We need the fixed lower jaw of a toy dinosaur, 60,000 a year. Places are ahead of, beside and above the centre of the neck's flat face. The jaw rests in a collar 50 mm across and 16.5 high, on two seats with holes for 2.3 mm screws at 5.5 ahead, 11.5 to each side and 11.5 up.

A tooth tray, 45 mm wide and reaching 66 ahead, lies in it; up to 24 ahead its two cheeks make it 48.5 wide. The tray's underside is 21.8 up, its two posts end 14.5 up over those screw holes, and two 2.6 mm pegs stand at 43 ahead, 17 to each side. The tongue turns on 2.9 mm pegs at 20 ahead, 16.2 to each side and 20.2 up. It presses a 6 x 6 mm switch, 36 ahead with its base 14.4 up, that closes after 0.6 mm and is crushed after 1.4. A 9 x 3 mm rod passes 3 ahead, and a 3 x 2.8 mm plug 13.5 ahead and 5 to the right. A thumb may press the hollow tongue, which has 1.6 mm rims, up to 59 ahead with 50 N.

The jaw is a bowl that everything drops into from above, so one ABS moulding does it, with 2 mm walls, 1.7 at the back, and the places for tray, tongue and switch open upward. It reaches about 74 mm ahead, which leaves a lip round the tray.

The thumb decides the inside. A rib 1.2 mm thick and 30 mm long crosses the bowl 43 mm ahead. Its top is at 18.7 mm, so the tongue lands on it when the switch has moved 1.0 mm: after it closes and before it is crushed. A thumb on the tongue's tip puts 50 x 39 / 23 = 85 N on it: 22 MPa under two rims, but 44 under one, which needs a test.

The screws pass through 2.5 mm holes, so the tray's posts clamp the jaw to its seats. Two open saddles hold the tongue's pegs until the tray covers them. Sockets take the tray's pegs, and a pocket holds the switch. The rod's hole is 0.4 mm larger all round, because the rod is guided elsewhere. A 4.8 mm hole passes the plug.

The part in CadQuery (millimetres):

```python
"""Jaw."""

import math
import cadquery as cq

WALL = 2.0  # the jaw's walls
THIN = 1.7  # its back wall, and the tray
RIB = 1.2
DRAFT = 0.7  # degrees, on posts and ribs
LEAN = 0.03  # draft of the sculpted skins, as a slope
SKIRT = 3  # a skin runs this far past its parting
FAR = 60  # beyond any wall
CLEAR_D = 2.5
POST_D = 4.3
LEAD = 0.3
JAW = (26.5, 3, 0, 47.5, 16.5, 30.5, 2.6), (16, 38), (34, 20, 30), (32, 26)
JAW_BACK, JAW_PARTING, RIM = -2, 30, 23.5
RIM_LINE = (-20, 23), (0, 23), (9, 28.5), (13, 28.5), (22, RIM), (64, RIM + 0.8), (100, RIM + 0.8)
TONGUE_BASE = 20.2
TONGUE_PIVOT = 20
TONGUE_PEG = 2.9
TONGUE_SADDLE = 16.2
TONGUE_STOP = 43
TONGUE_LUG = 61.5
TACT_AT = 36
TACT_SEAT = 14.4
TACT_PRESS = 1.0
JAW_SCREWS = (5.5, 11.5)
NECK_SEAT = 11.5
JAW_PAD = 14.5
TRAY_PEGS, TRAY_PEG_D = (43, 17), 2.6
JAW_WIRES, JAW_HOLE = (13.5, -5), 4.8  # passes the tongue's plug, 3 x 2.8
ROD_X = 3
ROD_W = 9
ROD_T = 3


def sin(a):
    return math.sin(math.radians(a))


def cos(a):
    return math.cos(math.radians(a))


def tan(a):
    return math.tan(math.radians(a))


def depth_in(lump, x, h, z):
    """How far a point lies outside the lump; it leans in from the parting by LEAN, the draft."""
    cx, ch, cz, rx, rh, rz, n = lump
    u, v, w = abs(x - cx) / rx, max(h - ch, 0) / rh, abs(z - cz) / rz
    m = (u ** n + v ** n + w ** n) ** (1 / n)
    if m <= 1e-6:
        return LEAN * h - min(rx, rh, rz)
    return (m - 1) / math.hypot((u / m) ** (n - 1) / rx, (v / m) ** (n - 1) / rh, (w / m) ** (n - 1) / rz) + LEAN * h


def skin_point(lump, start, way, inset):
    """Where a line from start leaves the lump, inset under its skin."""
    out = lambda t: depth_in(lump, *(p + t * q for p, q in zip(start, way))) + inset
    a, b = 0, 0.5
    fa, fb = out(a), out(b)
    while fb < 0:
        a, fa, b = b, fb, b + min(max(-fb, 0.5), 6)
        fb = out(b)
    for _ in range(5):
        t = a - fa * (b - a) / (fb - fa)
        f = out(t)
        a, fa, b, fb = (t, f, b, fb) if f < 0 else (a, fa, t, f)
    return [p + t * q for p, q in zip(start, way)]


def under_skin(skin, past):
    """The solid between a skin and the plane z = -past."""
    stock = cq.Workplane(origin=(0, 0, -past)).box(600, 600, 100, centered=(True, True, False)).val()
    return sorted(stock.split(skin).Solids(), key=lambda part: part.Volume())[-2]


def sculpt(form, inset=0.0, past=0.0):
    """One smooth solid that stands on the plane XY (or reaches past it): the form's skin, or the room inset under it."""
    lump, (x0, x1), (rx, rh, rz), (nu, nv) = form
    if inset > 0:
        nu, nv = max(nu * 2 // 3, 18), max(nv * 2 // 3, 14)
    sections = []
    for i in range(nu + 1):
        row = []
        for j in range(nv + 1):
            p, q = 2 * i / nu - 1, 2 * j / nv - 1
            u, v = p * math.sqrt(1 - q * q / 2), q * math.sqrt(1 - p * p / 2)
            r = max(math.hypot(u, v), 1e-9)
            du, dv, dh = rx * u / r * sin(90 * r), rz * v / r * sin(90 * r), rh * cos(90 * r)
            size = math.hypot(du, dv, dh)
            start = (x0 + (x1 - x0) * (1 + u) / 2, -SKIRT, 0)
            x, h, z = skin_point(lump, start, (du / size, dh / size, dv / size), inset)
            row.append(cq.Vector(x, z, h))
        spline = cq.Edge.makeSpline(row, parameters=[float(j) for j in range(nv + 1)])
        sections.append(cq.Wire.assembleEdges([spline]))
    skin = cq.Workplane(obj=cq.Solid.makeLoft(sections)).faces("%BSPLINE").val()
    return under_skin(skin, past)


def placed(points, solid):
    """Copies of a solid at these points."""
    return cq.Workplane().pushPoints(points).eachpoint(lambda loc: solid.moved(loc))


def post(points, tip, root, d):
    """Round posts, or the holes that they leave: d across at z = tip, and wider by their draft at z = root."""
    high = abs(root - tip)
    cone = cq.Solid.makeCone(d / 2, d / 2 + high * tan(DRAFT), high, cq.Vector(0, 0, tip), cq.Vector(0, 0, root - tip))
    return placed(points, cone)


def bore(points, mouth, floor, d, draft=0.55):
    """Holes with a lead-in at their mouth; they are d across half way down."""
    more = (mouth - floor) / 2 * tan(draft)
    hole = (
        cq.Workplane("XZ")
        .polyline([
            (0, mouth + 0.1),
            (d / 2 + more + LEAD + 0.1, mouth + 0.1),
            (d / 2 + more, mouth - LEAD),
            (d / 2 - more, floor),
            (0, floor),
        ])
        .close()
        .revolve(360, (0, 0, 0), (0, 1, 0))
    )
    return placed(points, hole.val())


def block(points, length, width, tip, root, draft=DRAFT):
    """Rectangular prisms of this size at z = tip, wider by their draft at z = root."""
    more = 2 * abs(root - tip) * tan(draft)
    prism = (
        cq.Workplane(origin=(0, 0, tip))
        .rect(length, width)
        .workplane(offset=root - tip)
        .rect(length + more, width + more)
        .loft(ruled=True)
    )
    return placed(points, prism.val())


def pair(x, y):
    return [(x, y), (x, -y)]


def jaw_body(inset=0.0):
    body = cq.Workplane(obj=sculpt(JAW, inset, 1 if inset else 0))
    return body.rotate((0, 0, 0), (1, 0, 0), 180).translate((0, 0, JAW_PARTING))


def behind_jaw(inset=0.0):
    """All that lies behind the jaw's back wall."""
    back = JAW_BACK + inset - 0.3
    return block([((back - FAR) / 2, 0)], back + FAR, 2 * FAR, JAW_PARTING + 15, -5)


def over_rim(r=5):
    """All that lies above the rim line, its corners rounded."""
    line = [cq.Vector(*p) for p in RIM_LINE]
    side = cq.Workplane("XZ").moveTo(line[0].x, FAR).lineTo(line[0].x, line[0].y)
    for a, b, c in zip(line, line[1:], line[2:]):
        u, v = (b - a).normalized(), (c - b).normalized()
        run = r * math.tan(u.getAngle(v) / 2)
        p, q = b - u * run, b + v * run
        side = side.lineTo(p.x, p.y).tangentArcPoint((q.x, q.y), relative=False)
    return side.lineTo(line[-1].x, line[-1].y).lineTo(line[-1].x, FAR).close().extrude(FAR, both=True)


TONGUE_DIP = TACT_PRESS * (TONGUE_STOP + RIB / 2 - TONGUE_PIVOT) / (TACT_AT - TONGUE_PIVOT)  # from the tongue's rim down to the rib

screws = pair(*JAW_SCREWS)
pegs = pair(*TRAY_PEGS)
pivots = pair(TONGUE_PIVOT, TONGUE_SADDLE)
tray_seat = RIM - THIN - 0.05

pads = post(screws, JAW_PAD, 5, 7)
saddles = block(pivots, TONGUE_PEG + 3, 1.6, tray_seat, 5)
seat_top = TACT_SEAT + 1.8
seat = cq.Workplane(obj=cq.Solid.makeLoft(
    [
        cq.Workplane(origin=(TACT_AT, 0, z)).rect(6.8, 6.8).offset2D(r).val()
        for z, r in ((seat_top, 1), (5, 1 + (seat_top - 5) * tan(DRAFT)))
    ],
    True,
))
sockets = post(pegs, tray_seat, 5, TRAY_PEG_D + 2.4)
# under tongue and tray
tongue_rib = block([(TONGUE_STOP, 0)], RIB, 2 * TRAY_PEGS[1] - 4, TONGUE_BASE - TONGUE_DIP, 5)
tray_rib = block([(TONGUE_LUG + 1.4, 0)], RIB, 9, tray_seat, 5)

room = (
    jaw_body(WALL)
    .cut(behind_jaw(THIN))
    .cut(pads)
    .cut(saddles)
    .cut(seat)
    .cut(sockets)
    .cut(tongue_rib)
    .cut(tray_rib)
)

jaw = (
    jaw_body()
    .cut(behind_jaw())
    .union(post(screws, NECK_SEAT, JAW_PAD - 0.5, 6.4))
    .cut(room)
    .cut(over_rim())
    .cut(post(screws, JAW_PAD, RIM, POST_D + 0.6))
)

# holes for the rod, the wires and the screws
jaw = (
    jaw.cut(block([(ROD_X, 0)], ROD_T + 0.8, ROD_W + 0.8, 5, RIM, 0.55))
    .cut(cq.Workplane(origin=(0, 0, 5)).pushPoints([JAW_WIRES]).circle(JAW_HOLE / 2).extrude(RIM - 5))
    .cut(cq.Workplane(origin=(0, 0, 5)).pushPoints(screws).circle(CLEAR_D / 2).extrude(RIM - 5))
)

jaw = (
    jaw.cut(bore(pegs, tray_seat, RIM - THIN - 3.5, TRAY_PEG_D + 0.1))  # the tray's pegs are cemented in
    .cut(block(pivots, TONGUE_PEG + 0.25, 3, TONGUE_BASE - TONGUE_PEG / 2 - 0.05, RIM))
    .cut(cq.Workplane(origin=(TACT_AT, 0, TACT_SEAT)).rect(6.2, 6.2).extrude(RIM - TACT_SEAT))
    .cut(cq.Workplane(origin=(TACT_AT, 0, TACT_SEAT)).rect(10, 5.4).extrude(RIM - TACT_SEAT))
)

result = jaw
```
